Background: four 400 V stems, each carrying up to 2887 A, leave a transformer through its cover. Each needs an insulator above the cover.

Heights are from the cover's top face.
- Cover 10 mm thick, hole 90 mm; stems 48 mm in diameter, 145 mm apart.
- A flat gasket, 87 by 106 mm, is squeezed to 3.2 mm under the insulator.
- A lower insulator under the cover offers a socket 89 mm wide, from -12 down to -27.
- An 8 mm pin, 70 mm long, crosses the stem at -7. It must stop the stem turning.
- On top, a 70 mm metal cap presses a rubber ring round the stem, with about 5 kN.
- Indoor air with dust above, hot oil inside. Oil-tight.
- 800 a year.

Porcelain stands heat, oil and surface arcs, and works best in compression, which is how the cap loads it. The neck, a ring of 74 by 52 mm, sees 5000/2177 = 2.3 MPa.

The foot is 106 mm across, to cover the gasket. Below it an 86 mm spigot passes the cover's hole with 2 mm to spare all round and ends at -22, 10 mm inside the lower socket, which closes the straight path from stem to cover except at the pin. A 10 mm slot across the spigot holds the pin, whose ends stay 10 mm from the cover.

One drooping shed, 118 mm wide, lengthens the dusty surface and leaves 27 mm to the next insulator. The top, at 76 mm, has a 3 mm conical seat that drives the rubber ring inward, which seals and centres the stem in its 52 mm bore.

The body is turned and slotted while leather-hard, then glazed and fired. Most outer corners are rounded for the glaze. The foot's lower edge, the bore's lower end and the edges of seat and slot are still drawn sharp, where glaze runs thin and porcelain chips: they must be rounded by 1 mm before glazing. The spigot's root, an inside corner, is drawn sharp too, where cracks start: it must be rounded by 0.5 mm, which still clears the gasket.

The part in FreeCAD (millimetres):

```python
"""LV porcelain. The seal's conical seat centres the stem; the slot in the spigot takes the key pin"""

import math
import FreeCAD as App
import Part
from FreeCAD import Vector

SEAL_SET = 3.2
SHED_RIM = 7
SHED_DROOP = 10
SHED_SLOPE = 20
SHED_BLEND = 20
LV_FOOT_D, LV_SHED_D, LV_NECK_D, LV_SPIGOT_D, LV_SPIGOT, LV_BORE, LV_H = 106, 118, 74, 86, 22, 52, 76
LV_FOOT_H, LV_WAIST_D, LV_SHED_Z, LV_SHED_BLEND = 26, 90, 49, 12
LV_SEAT = 3
LV_KEY_Z = -7
LV_KEY_SLOT = 10


def turned(*profile):
    """A solid of revolution about Z from (radius, height) corners; a third size rounds its corner."""
    points = [Vector(corner[0], 0, corner[1]) for corner in profile]
    corners = []
    for i, (r, z, *rounding) in enumerate(profile):
        p = points[i]
        if not rounding:
            corners.append([p])
            continue
        radius = rounding[0]
        back = (points[i - 1] - p).normalize()
        ahead = (points[(i + 1) % len(points)] - p).normalize()
        half = back.getAngle(ahead) / 2
        inward = (back + ahead).normalize()
        length = radius / math.tan(half)
        corners.append([p + back * length, p + inward * (radius / math.sin(half) - radius), p + ahead * length])
    edges = []
    for i, corner in enumerate(corners):
        edges.append(Part.LineSegment(corners[i - 1][-1], corner[0]).toShape())
        if len(corner) == 3:
            edges.append(Part.Arc(*corner).toShape())
    return Part.Face(Part.Wire(edges)).revolve(Vector(0, 0, 0), Vector(0, 0, 1), 360)


def shed(z, rim, under, over, blend=SHED_BLEND):
    """The corners of a drooping shed whose rim hangs at z, from the trunk's radius under it to that over it."""
    droop, rise = (rim - under) * math.tan(math.radians(SHED_DROOP)), (rim - over) * math.tan(math.radians(SHED_SLOPE))
    return [(under, z + droop, 5), (rim, z, 3), (rim, z + SHED_RIM, 4), (over, z + SHED_RIM + rise, blend)]


spigot, foot, waist, rim, neck, bore = (d / 2 for d in (LV_SPIGOT_D, LV_FOOT_D, LV_WAIST_D, LV_SHED_D, LV_NECK_D, LV_BORE))
part = turned((bore, -LV_SPIGOT), (spigot, -LV_SPIGOT, 2), (spigot, SEAL_SET), (foot, SEAL_SET), (foot, LV_FOOT_H, 15), (waist, LV_SHED_Z - 8, 10),
              *shed(LV_SHED_Z, rim, waist, neck, LV_SHED_BLEND), (neck, LV_H, 2), (bore + LV_SEAT, LV_H), (bore, LV_H - LV_SEAT))

r, y, top, bottom = LV_KEY_SLOT / 2, -LV_SPIGOT_D, LV_KEY_Z + 2, -2 * LV_SPIGOT
sides = Part.makePolygon([Vector(r, y, top), Vector(r, y, bottom), Vector(-r, y, bottom), Vector(-r, y, top)])
arch = Part.Arc(Vector(-r, y, top), Vector(0, y, top + r), Vector(r, y, top)).toShape()
slot = Part.Face(Part.Wire(sides.Edges + [arch])).extrude(Vector(0, 2 * LV_SPIGOT_D, 0))

result = part.cut(slot)
Part.show(result)
```
